The upper end of a landing-leg actuator hangs from this part, which lies on the edge of a drone's top board. Take the actuator's pivot axis as datum: the board's top face is 2.6 mm above it and the board's edge 6 mm inboard. Two M3 screws come up through the board 12.5 mm inboard, 32 mm apart, and stand 3 mm above it. The pivot is a 3 mm shoulder screw in a fork with a 5.3 mm opening; below the pivot, the actuator's body begins 4.3 mm away, and it swings from 11° to 80° off the vertical. A hard landing pushes up along the actuator with 105 N; a hand that pulls the leg's skid outward makes that 410 N. The yearly need is 6,000.

The load acts outside the board's edge, so the part is bent and twisted at once. I make it a bar across the two screws with a lug hanging from its middle.

The bar is 5.5 mm wide and 4 mm thick. Over the 32 mm between screws, 410 N gives 224 MPa in bending. The load acts 9.25 mm outside the bar's own axis, which adds about 95 MPa in twist. Together they count as some 280 MPa. 7075-T6 aluminium, which yields near 500 MPa, carries this and gives strong M3 threads, which matters because only 3 mm of each screw engages. With its threads in the bar, the part needs no nuts on top.

The lug is 5 mm wide for the 5.3 mm fork. Its lower corners are rounded to 3 mm, so it stays about 0.6 mm clear of the actuator's body as that swings. Fillets of 2.6 mm join lug and bar. Milling from below makes lug, outline and threads in one setting; the 3 mm eye is reamed in a jig. The lug's top outer edge is bevelled.

The model, in CadQuery:

```python
"""Anchor. Lies on the top board's edge, z = 0, and hangs the actuator from its lug."""

import cadquery as cq

EYE_D = 3
STACK_X = 16
STACK_Y = 86.5
ANCHOR_T, ANCHOR_BOSS_D, ANCHOR_BAR, ANCHOR_LUG_W, ANCHOR_BLEND = 4, 8, (87, 92.5), 5, 2.6
ANCHOR_Y, ANCHOR_DROP, ANCHOR_LUG_R, EYE_R = 99, 2.6, 3, 3.5


def anchor_plate():
    """The bar and its lug, seen from above; the origin lies over the eye and -Y is outward."""
    inner, outer = (ANCHOR_Y - y for y in ANCHOR_BAR)
    boss_y, r = ANCHOR_Y - STACK_Y, ANCHOR_BOSS_D / 2
    bar = (
        cq.Workplane("XY")
        .polyline([(STACK_X + r, boss_y), (STACK_X + r, outer + 2), (STACK_X + r - 2, outer), (2 - STACK_X - r, outer), (-STACK_X - r, outer + 2), (-STACK_X - r, boss_y), (-STACK_X, boss_y), (-STACK_X, inner), (STACK_X, inner), (STACK_X, boss_y)])
        .close()
        .extrude(ANCHOR_T)
    )
    bosses = cq.Workplane("XY").pushPoints([(STACK_X, boss_y), (-STACK_X, boss_y)]).circle(r).extrude(ANCHOR_T)
    lug = (
        cq.Workplane("XY", origin=(0, -EYE_R, 0))
        .box(ANCHOR_LUG_W, outer + EYE_R + 1, ANCHOR_T, centered=(True, False, False))
    )

    def blended(edge):
        c = edge.Center()
        return abs(c.y - inner) < 1e-3 or abs(c.y - outer) < 1e-3 and abs(c.x) < ANCHOR_LUG_W

    return bar.union(bosses).union(lug).edges("|Z").filter(blended).fillet(ANCHOR_BLEND)


lug = (
    cq.Workplane("XY", origin=(0, 0, -ANCHOR_DROP - EYE_R))
    .box(ANCHOR_LUG_W, 2 * EYE_R, ANCHOR_DROP + EYE_R, centered=(True, True, False))
    .edges("|X and <Z")
    .fillet(ANCHOR_LUG_R)
)
bevel = (
    cq.Workplane("YZ")
    .polyline([(-EYE_R, ANCHOR_T), (-EYE_R, 0), (ANCHOR_T - EYE_R, ANCHOR_T)])
    .close()
    .extrude(ANCHOR_LUG_W, both=True)
)

anchor = (
    anchor_plate()
    .union(lug)
    .cut(bevel)
    .copyWorkplane(cq.Workplane("XY", origin=(0, 0, ANCHOR_T)))
    .pushPoints([(STACK_X, ANCHOR_Y - STACK_Y), (-STACK_X, ANCHOR_Y - STACK_Y)])
    .hole(3)  # M3
    .copyWorkplane(cq.Workplane("YZ", origin=(ANCHOR_LUG_W / 2, 0, 0)))
    .pushPoints([(0, -ANCHOR_DROP)])
    .hole(EYE_D)
)

result = anchor
```
